- Holds the front lens of a telescope and, behind it, a flat window that carries a small prism.
- Datum: the front seat of the aluminium housing; rearward is positive.
- Housing: 54 mm bore, 16.7 mm deep, then about 50 mm clear. An O-ring lies round the bore's mouth.
- Two M3 cone-point screws, above and below, stand in the housing at 12.7 mm.
- Lens: 49 mm in diameter, edge from 2.7 to 8.7 mm; behind that a 44.6 mm neck reaches 11.5 mm. Its front bulges to −1.3 mm and must be protected. A threaded ring, 51 × 0.5, presses it from the front.
- Window: 45.9 mm in diameter, from 23.7 to 25.7 mm. The prism must stand at a set angle.
- 45 mm of clear aperture; no stray reflections.
- Rain and dust, −20 to +50 °C.
- 2,000 a year.

The window's prism fixes the cell's angle, so the cell can't simply screw in. It is a plain 53.96 mm spigot with two conical dimples for the housing's screws. The dimples lie 0.2 mm ahead of the screws, so the cones clock the cell and also draw its flange onto the seat and the O-ring. The dimples are alike, so they also take the cell half a turn wrong, with the prism upside down. A mark drilled in the bezel's rim, 1 mm wide and 0.5 mm deep, in line with the upper dimple, therefore shows the top.

A shoulder at 8.7 mm stops the lens in a 49.2 mm seat. The seat and the 51 × 0.5 thread are cut in one chucking, so ring and lens share an axis. Brass C360 takes that fine thread cleanly in a wall of only 1.5 mm.

The 59 mm bezel stands 3.3 mm in front of the seat, and so 2 mm ahead of the glass. Behind the spigot the cell steps down to 48.8 mm to clear the housing, and a 46 mm recess at the rear takes the window. The bore between is 45 mm. All of it is blackened against reflections.

The window is cemented into its recess, with the prism set true to the dimples, and the right way up by the mark. The ring's thread doesn't keep rain out, so soft black sealant fills the 0.1 mm gap round the lens.

CAD program (build123d, mm):

```python
"""Objective cell. z runs rearward along the sight line; the housing's front seat, the brief's datum, lies at z = -69.2."""

import math
from collections import namedtuple
from build123d import *

PLAY = 0.04  # of running fits; it comes off the shaft
EDGE_BREAK = 0.3  # of machined edges that a hand meets
PITCH = {1.6: 0.35, 2: 0.4, 2.5: 0.45, 3: 0.5, 4: 0.7, 5: 0.8, 6: 1}  # ISO 261 coarse
SCOPE_FRONT = -70
BEZEL_D, BEZEL_Y, CELL_D, CELL_END, OBJECTIVE_D, APERTURE = 59, -72.5, 54, -43, 49, 45
OBJECTIVE_Y = (-66.5, -58.5)
Via = namedtuple("Via", "x y")  # a point on an arc
Holes = namedtuple("Holes", "face places d depth kind pitch sink drilled", defaults=("drill", 0, 0, 0))
SUBTRACT = Mode.SUBTRACT


def tan(degrees):
    return math.tan(math.radians(degrees))


def polar(r, angle):
    return r * math.cos(math.radians(angle)), r * math.sin(math.radians(angle))


def outline(points, plane=Plane.XY):
    """A face through points: (x, y), (x, y, radius), (x, y, -chamfer), or Via(x, y) on an arc between its neighbours."""
    with BuildSketch(plane) as sketch:
        with BuildLine():
            for before, point, after in zip(points, points[1:] + points[:1], points[2:] + points[:2]):
                if isinstance(point, Via):
                    ThreePointArc(before[:2], tuple(point), after[:2])
                elif not isinstance(before, Via):
                    Line(before[:2], point[:2])
        make_face()
        for x, y, size in (p for p in points if len(p) == 3 and p[2]):
            corner = sketch.vertices().sort_by_distance((x, y, 0))[0]
            fillet(corner, size) if size > 0 else chamfer(corner, -size)
    return sketch.sketch


def turn(points, plane=Plane.XY, mode=Mode.ADD):
    """Revolves a half section (r, z) about the plane's normal."""
    revolve(outline(points, Plane(plane.origin, plane.x_dir, -plane.y_dir)), Axis(plane.origin, plane.z_dir), mode=mode)


def pitch_of(holes):
    return holes.pitch or PITCH[holes.d]


def pilot_of(holes):
    """Size and full depth of the drill that goes first."""
    if holes.kind == "tap":
        return round(holes.d - pitch_of(holes), 2), holes.drilled or holes.depth + 2.5 * pitch_of(holes)
    return (round(holes.d - 0.2, 1), holes.depth + 0.7 * (holes.kind == "ream")) if holes.kind in ("ream", "bottom") else (holes.d, holes.depth)


def hole_shape(holes):
    (pilot, deep), r, above = pilot_of(holes), holes.d / 2, 2
    mouth = [(holes.sink / 2, above), (holes.sink / 2, 0), (r, r - holes.sink / 2)] if holes.sink else [(r, above)]
    floor = [(0, -deep)] if holes.kind == "seat" else [(pilot / 2, -holes.depth)] * (pilot < holes.d) + [(pilot / 2, -deep)] * (deep > holes.depth) + [(0, -deep - pilot / 2 * tan(20))]
    with BuildPart() as hole:
        turn([(0, above), *mouth, (r, -holes.depth), *floor])
    return hole.part


def drill(*groups):
    for holes in groups:
        with Locations(*(holes.face.location * Pos(*place) for place in holes.places)):
            add(hole_shape(holes), mode=SUBTRACT)


CENTRE = [(0, 0)]


def radial(r, z, angle=0):
    """A plane that looks outward along +y, or so many degrees further round z."""
    return Plane((*polar(r, 90 + angle), z), (*polar(1, angle), 0), (*polar(1, 90 + angle), 0))


CELL_SEAT = SCOPE_FRONT + 0.8
CELL_SCREW_Y = -56.5
CELL_STEP = -52
LENS_RING_THREAD = 51
CELL_DIMPLES = [Holes(radial((CELL_D - PLAY) / 2, CELL_SCREW_Y - 0.2, angle), CENTRE, 1.5, 1.2, sink=2.6) for angle in (0, 180)]
TOP_MARK = Holes(radial(BEZEL_D / 2, BEZEL_Y + 1.7, 180), CENTRE, 1, 0.3)  # in line with the upper dimple; y points down here

r, seat = (CELL_D - PLAY) / 2, OBJECTIVE_D / 2 + 0.1
with BuildPart() as cell:
    turn([(LENS_RING_THREAD / 2, BEZEL_Y, -EDGE_BREAK), (BEZEL_D / 2, BEZEL_Y, 1), (BEZEL_D / 2, CELL_SEAT, -EDGE_BREAK), (r, CELL_SEAT), (r, CELL_STEP - 1, -0.5),
          (24.4, CELL_STEP - 1), (24.4, CELL_END, -0.3), (APERTURE / 2 + 0.5, CELL_END), (APERTURE / 2 + 0.5, CELL_END - 2.5), (APERTURE / 2, CELL_END - 2.5),
          (APERTURE / 2, OBJECTIVE_Y[1] - 2), (seat, OBJECTIVE_Y[1] - 2), (seat, OBJECTIVE_Y[0] + 2),
          (LENS_RING_THREAD / 2 + 0.1, OBJECTIVE_Y[0] + 2), (LENS_RING_THREAD / 2 + 0.1, OBJECTIVE_Y[0] + 0.5), (LENS_RING_THREAD / 2, OBJECTIVE_Y[0] + 0.5)])
    drill(*CELL_DIMPLES, TOP_MARK)

result = cell.part
```
